A thin plastic cover surrounds a robot's base, and its front needs something solid by which it can be screwed to the chassis.

Datum: the chassis plate's top, at the body's axis; y aft.

- Plate: 8 mm thick, front edge at y = −240, with two 4.5 mm holes at (±74, −229). Screws come up from below.
- Cover: ABS. At plate level its inner face lies at y = −251 in the middle and −246 at x = ±105. It leans in by about 1 mm in 9 as it rises. This part is bonded to it.
- Screw ends and cables lie behind y = −215, but for two M8 studs at (±90, −230), which end 1 mm below the plate's top.
- Load: the robot may push its front against a step with 180 N. The step meets the cover's foot, 96 below the datum.
- The cover comes off for repairs, so the screws must bear repeated use.
- 100 a year, indoors, now and then damp.

The front face has to follow the cover's curve and lean, and the quantity is small, so the bar is printed in PETG. It lies flat on its underside, which is also the face that meets the chassis plate.

It is 210 long, 14 high and about 30 deep in the middle. The front keeps 0.15 off the cover for the glue. The bonded face is about 210 × 14 = 2,900 mm², so a push of 180 N by itself means only 0.06 MPa. But it acts 103 below the middle of the glue. If the bar took this whole moment of 18.5 N·m, the glue's upper edge would be pulled with 18,500 / (210 × 14² / 6) = 2.7 MPa, so it needs a two-part acrylic glue on roughened faces, not a soft mounting glue. The push also tips the bar about the plate's front edge, 11 ahead of the screws: at most 180 × 96 / 11 / 2 = 790 N on each insert, or 6 MPa round its seat, which PETG bears.

Screws straight into plastic would wear it out, so two M4 brass inserts are melted in from below. Their seats are 5 across and 10 deep, over the plate's holes. An M4 × 16 screw through the 8 mm plate reaches 8 mm in, the insert's whole length. The back edge at y = −220 leaves 6.5 mm of plastic behind each seat.

CAD program (build123d, mm):

```python
"""Front plinth rib. Here z counts from the floor: the chassis plate's top, the brief's datum, lies at z = 108."""

import functools
import math
from build123d import *

SKIRT = (
    (12, 284, 266, 317, 3.0, 3.45),
    (100, 277, 260, 309, 3.0, 3.4),
    (170, 266, 252, 297, 2.95, 3.3),
    (260, 249, 242, 274, 2.9, 3.1),
    (346, 230, 228, 246, 2.8, 2.9),
    (420, 210, 213, 220, 2.7, 2.75),
    (500, 191, 194, 196, 2.65, 2.65),
    (580, 177, 173, 177, 2.6, 2.6),
    (660, 170, 157, 165, 2.55, 2.55),
    (738, 168, 151, 158, 2.5, 2.5),
)
WALL = 3
DRAFT = 1.6  # degrees by which the cover's sides draw in away from y = 0
BOND = 0.15  # glue line
PLINTH_INSET = 5.5
CHASSIS_Z = 100
CHASSIS_T = 8
CHASSIS_TOP = CHASSIS_Z + CHASSIS_T
PLINTH_RIBS, PLINTH_RIB_H = ((CHASSIS_TOP, 105, -220, 74, -229), (CHASSIS_TOP, 132, 266, 120, 275)), 14
INSERT_D = 5
INSERT_L = 8
UNDER = (Align.CENTER, Align.CENTER, Align.MAX)
UP = (0, 0, 1)
DOWN = (0, 0, -1)
SIDES = (1, -1)  # left, right


def at(point, way=UP):
    """A place whose z axis points the given way."""
    return Plane(origin=point, z_dir=way).location


def along(place, distance):
    return place * Pos(0, 0, distance)


def bore(places, d, depth, over=0):
    """Holes that go in from each place, against its z axis, and start so far over it."""
    with Locations(*[along(place, over) for place in places]):
        Cylinder(d / 2, depth + over, align=UNDER, mode=Mode.SUBTRACT)


def insert_seats(places):
    bore(places, INSERT_D, INSERT_L + 2, 1)


def block(xs, ys, zs):
    return Solid.make_box(*(abs(b - a) for a, b in (xs, ys, zs)), Plane((min(xs), min(ys), min(zs))))


@functools.cache
def curvatures(rows):
    """Second derivatives of the natural spline through the rows."""
    steps = [b[0] - a[0] for a, b in zip(rows, rows[1:])]
    rates = [[(v - u) / h for u, v in zip(a[1:], b[1:])] for a, b, h in zip(rows, rows[1:], steps)]
    bends = [[0.0] * len(rates[0]) for _ in rows]
    for _ in range(30):
        for k in range(1, len(rows) - 1):
            p, q = steps[k - 1], steps[k]
            bends[k] = [(6 * (b - a) - p * m - q * n) / (2 * (p + q)) for a, b, m, n in zip(rates[k - 1], rates[k], bends[k - 1], bends[k + 1])]
    return bends


def blend(rows, where):
    """The sizes between two rows."""
    k = max([0] + [i for i, row in enumerate(rows[:-1]) if row[0] <= where])
    h, bends = rows[k + 1][0] - rows[k][0], curvatures(rows)
    t = (where - rows[k][0]) / h
    return [(1 - t) * a + t * b + h * h / 6 * (((1 - t) ** 3 - 1 + t) * m + (t**3 - t) * n) for a, b, m, n in zip(rows[k][1:], rows[k + 1][1:], bends[k], bends[k + 1])]


def skin(rows, z, turn, inset=0):
    """A point of the skin, so many degrees round from the front toward +x, and the way that it faces."""

    def point(z, turn):
        half, front, back, n_front, n_back = blend(rows, z)
        x, y = math.sin(math.radians(turn)), -math.cos(math.radians(turn))
        deep, n = (front, n_front) if y < 0 else (back, n_back)
        r = (abs(x / half) ** n + abs(y / deep) ** n) ** (-1 / n)
        lean = math.tan(math.radians(DRAFT)) * abs(r * y) * (r * x / half) ** 5
        return Vector(r * x - lean, r * y, z)

    out = (point(z, turn + 0.01) - point(z, turn - 0.01)).cross(point(z + 1, turn) - point(z - 1, turn)).normalized()
    level = Vector(out.X, out.Y)
    return point(z, turn) - level * (inset / level.length**2), out


def arc(rows, z, inset, side, seam=0):
    """Half a section: side -1 is the front, 1 the back."""
    points = [skin(rows, z, 90 + 90 * side + turn / 2, inset)[0] for turn in range(-180, 181, 15)]
    for k in (0, -1):
        points[k] = Vector(points[k].X, side * seam, z)
    return Edge.make_spline(points, parameters=list(range(len(points))))


def levels(rows, z0, z1):
    count = max(3, round((z1 - z0) / (40 if rows == SKIRT else 16)))
    return [z0 + (z1 - z0) * k / count for k in range(count + 1)]


def ring(rows, z, inset):
    return Wire([arc(rows, z, inset, side) for side in SIDES])


def hull(rows, z0, z1, inset=0):
    return Solid.make_loft([ring(rows, z, inset) for z in levels(rows, z0, z1)])


PLINTH_INSERTS = [at((s * x, y, z), DOWN) for z, _, _, x, y in PLINTH_RIBS for s in SIDES]


def rib(z, half, edge, height, inset):
    """A bar that follows the inside of a shell."""
    with BuildPart() as bar:
        add(hull(SKIRT, z, z + height, inset + BOND))
        add(block((-half, half), (edge, math.copysign(400, edge)), (z - 1, z + height + 1)), mode=Mode.INTERSECT)
    return bar.part


k = 0

with BuildPart() as bar:
    add(rib(*PLINTH_RIBS[k][:3], PLINTH_RIB_H, PLINTH_INSET + WALL))
    insert_seats(PLINTH_INSERTS[2 * k : 2 * k + 2])

result = bar.part
```
